Please design the plate that carries the left end of a pen plotter's bridge along its rail. Datum: the rail's middle; x to the rear, y up, depth inward from the plate's outer face.

- 24 mm wheels inside: M5 bolts at (±28, 20.2); a 7 mm adjusting boss at (0, -20.2).
- Motor outside at (0, 29): 42.3 square, pilot 22, M3 on a 31 square.
- Beam, 20 square, butting inside at (0, 56): M5 on its axis, 2 mm pins at (-7.75, 48.25) and (7.75, 63.75). Wires leave its 6.2 mm top slot.
- The carriage's wheel stops against the inner face at (-20.2, 56).
- Threads: M1.6 at (23.5, 0.75) and (23.5, 7.25); M3 at (16, 62) and (-10, 71.1).
- A cable clip hangs under the rail, whose underside is at y -10: M4 from below at x 21, depth 28, seat at y -16.

A hand twists the beam with 1,600 N mm. 2,000 a year.

Nearly everything lies in one plane, so this is a flat laser-cut plate, 3 mm thick, with one tab bent inward for the cable clip. 5052-H32 takes that bend at a 3 mm inside radius. Drilling and tapping follow in a jig, then tumbling and anodising.

If this end takes all the twist, each beam pin carries 1,600 / 21.9 = 73 N, or 12 MPa on a 2 x 3 mm hole wall.

The outline follows its neighbours. Lobes reach 37 mm each way round the wheel bolts. The upper part is 22 mm to each side, so the carriage's wheel meets solid plate at 20.2. A 7 mm notch from the top edge lets the wires into the beam's slot.

The tab is 12 mm wide and starts at x 15, which leaves 3 mm to the lower wheel. It passes 3 mm under the rail and ends 43 mm in. A relief cut beside it keeps the bend from tearing the plate.

The part in OpenSCAD (millimetres):

```openscad
// Left side plate. It also carries the harness, the Y home switch and the striker.

$fn = 96;

eps = 0.01;
CLEAR_3 = 3.4;  // clearance holes
CLEAR_5 = 5.5;
PLATE = 3;  // all cut plates
PROFILE = 20;
HALF = PROFILE / 2;
VEE = 9.2;
LIP = 1.8;
RAIL_X = 145;
WHEEL_D = 24;
TREAD = 5.6;
BEARING_W = 5;
SHIM = 1;
STACK = 2 * BEARING_W + SHIM;
DIP = (VEE - TREAD) / 2;  // how far a wheel sinks into the V
AXLE = HALF + WHEEL_D / 2 - DIP;  // from the profile's middle
SPACER_L = 12.5;
STAND = SPACER_L + STACK / 2;  // from a plate to its wheels' middle
ECC_BOSS = 7;
MOTOR_PITCH = 31;
PILOT = 22;
CLAMP_Y = 200;
NUT_L = 7;
NUT_NECK = 1.4;
SIDE_X = RAIL_X + STAND;  // the side plates' inner faces
Y_WHEELS = 28;
Y_MOTOR = 29;  // above the rails' middle
BEAM_UP = 56;  // above the rails' middle
SIDE_TOP = BEAM_UP + HALF + 9;
SIDE_HALF = 22;
WAIST = 27;
LOBE = 9;
KEY_D = 2;
KEY_AT = 7.75;
Y_MAX = CLAMP_Y - NUT_L / 2 - sqrt(pow(WHEEL_D / 2, 2) - pow(AXLE - HALF + LIP - NUT_NECK, 2)) - Y_WHEELS;  // the wheels meet the belt clamps
STOP_Y = 196;
STOP_HEAD = 7;
SWITCH_PITCH = 6.5;
SWITCH_T = 5.8;
SWITCH_PRESSED = 6.1;  // the lever trips at 6.4 and ends at 5.8
Y_SWITCH = [round(10 * (STOP_Y - STOP_HEAD / 2 - SWITCH_PRESSED - Y_MAX)) / 10, 4];
SIDE_TIE = [16, BEAM_UP + 6];
STRIKER = [-10, BEAM_UP + STAND - SWITCH_T / 2];
BAND_OUT = 13;
LANE_X = -125;
TAB_W = 12;  // the tab reaches under the rail and carries the cable clip
TAB_TOP = -13;
TAB_L = 43;

function unit(v) = v / norm(v);

// The points of an arc that rounds corner p between its neighbours a and b.
function fillet(a, p, b, radius) =
    let (
        u = unit(a - p),
        v = unit(b - p),
        half = acos(u * v) / 2,
        centre = p + unit(u + v) * radius / sin(half),
        first = p + u * radius / tan(half) - centre,
        start = atan2(first[1], first[0]),
        turn = (cross(u, v) < 0 ? 1 : -1) * (180 - 2 * half),
        n = ceil(abs(turn) * $fn / 360)
    )
    [for (i = [0:n]) centre + radius * [cos(start + turn * i / n), sin(start + turn * i / n)]];

function xy(c) = [c[0], c[1]];

// A plate from its corners [x, y] or [x, y, radius].
module rounded(corners, t) {
    n = len(corners);
    linear_extrude(t)
        polygon([
            for (i = [0:n - 1])
                let (c = corners[i])
                each len(c) == 3
                    ? fillet(xy(corners[(i + n - 1) % n]), xy(c), xy(corners[(i + 1) % n]), c[2])
                    : [c]
        ]);
}

// The right half of an outline, followed by its mirror image.
function both_sides(corners) = concat(
    corners,
    [for (i = [len(corners) - 1:-1:0]) let (c = corners[i]) [-c[0], c[1], c[2]]]
);

function square(pitch, x = 0, y = 0) =
    [for (j = [-1, 1], i = [-1, 1]) [x + i * pitch / 2, y + j * pitch / 2]];

// Cuts [x, y, diameter] out of a plate.
module drill(holes, t) {
    difference() {
        children();
        for (h = holes)
            translate([h[0], h[1], -eps])
                cylinder(d = h[2], h = t + 2 * eps);
    }
}

// A square bend and its leg: it leaves a sheet that lies on z = 0 towards -y, and rises to high.
module flange(x, y, width, high, t) {
    step = 360 / $fn;
    translate([x - width / 2, y, 0])
        rotate([90, 0, 90])
            linear_extrude(width)
                polygon(concat(
                    [[eps, 0]],
                    [for (a = [0:step:90]) [-2 * t * sin(a), 2 * t * (1 - cos(a))]],
                    [[-2 * t, high], [-t, high]],
                    [for (a = [90:-step:0]) [-t * sin(a), 2 * t - t * cos(a)]],
                    [[eps, t]]
                ));
}

KEYS = [[-KEY_AT, -KEY_AT], [KEY_AT, KEY_AT]];

// The NEMA 17 face.
function motor_holes(x, y) = concat(
    [[x, y, PILOT + 0.3]],
    [for (p = square(MOTOR_PITCH, x, y)) [p[0], p[1], CLEAR_3]]
);

function switch_holes(x, y) = [for (k = [-1, 1]) [x, y + k * SWITCH_PITCH / 2, 1.6]];

SIDE_KEYS = [for (k = KEYS) [k[0], BEAM_UP + k[1], KEY_D]];
SIDE_TAPPED = concat(
    switch_holes(Y_SWITCH[0], Y_SWITCH[1]),
    [[SIDE_TIE[0], SIDE_TIE[1], 3], [STRIKER[0], STRIKER[1], 3]]
);
TAB_AT = WAIST - TAB_W / 2;
TAB_BEND = TAB_TOP + PLATE;
TAB_HOLE = [TAB_AT, TAB_TOP - PLATE, LANE_X - BAND_OUT + SIDE_X + PLATE];

// About the rail's middle; x points to the rear. The plate has a tab, which runs down to tab_end.
module side_plate(tab_end) {
    wide = Y_WHEELS + LOBE;
    notch = BEAM_UP + HALF - 4.5;
    foot = -AXLE - LOBE;
    tab = WAIST - TAB_W;
    upper = both_sides([
        [WAIST, AXLE - 10, 2],
        [wide, AXLE - 7, 6],
        [wide, AXLE + 6, 7],
        [SIDE_HALF, AXLE + 18, 6],
        [SIDE_HALF, SIDE_TOP, 4],
        [3.5, SIDE_TOP, 1.5],
        [3.5, notch, 1.5],
    ]);
    lower = [
        [-WAIST, -3, 8],
        [-LOBE, foot, 8],
        [tab - 4, foot, 8],
        [tab - 4, TAB_BEND + 3, 1.5],
        [tab, TAB_BEND + 3, 1.5],
        [tab, tab_end],
        [WAIST, tab_end],
    ];
    holes = concat(
        [
            [-Y_WHEELS, AXLE, 5.2],
            [Y_WHEELS, AXLE, 5.2],
            [0, -AXLE, ECC_BOSS + 0.2],
            [0, BEAM_UP, CLEAR_5],
        ],
        motor_holes(0, Y_MOTOR)
    );
    drill(holes, PLATE)
        rounded(concat(upper, lower), PLATE);
}

difference() {
    union() {
        drill(concat(SIDE_KEYS, SIDE_TAPPED), PLATE)
            side_plate(TAB_BEND);
        flange(TAB_AT, TAB_BEND, TAB_W, TAB_L, PLATE);
    }
    translate(TAB_HOLE - [0, eps, 0])
        rotate([-90, 0, 0])
            cylinder(r = 2, h = PLATE + 2 * eps);
}
```
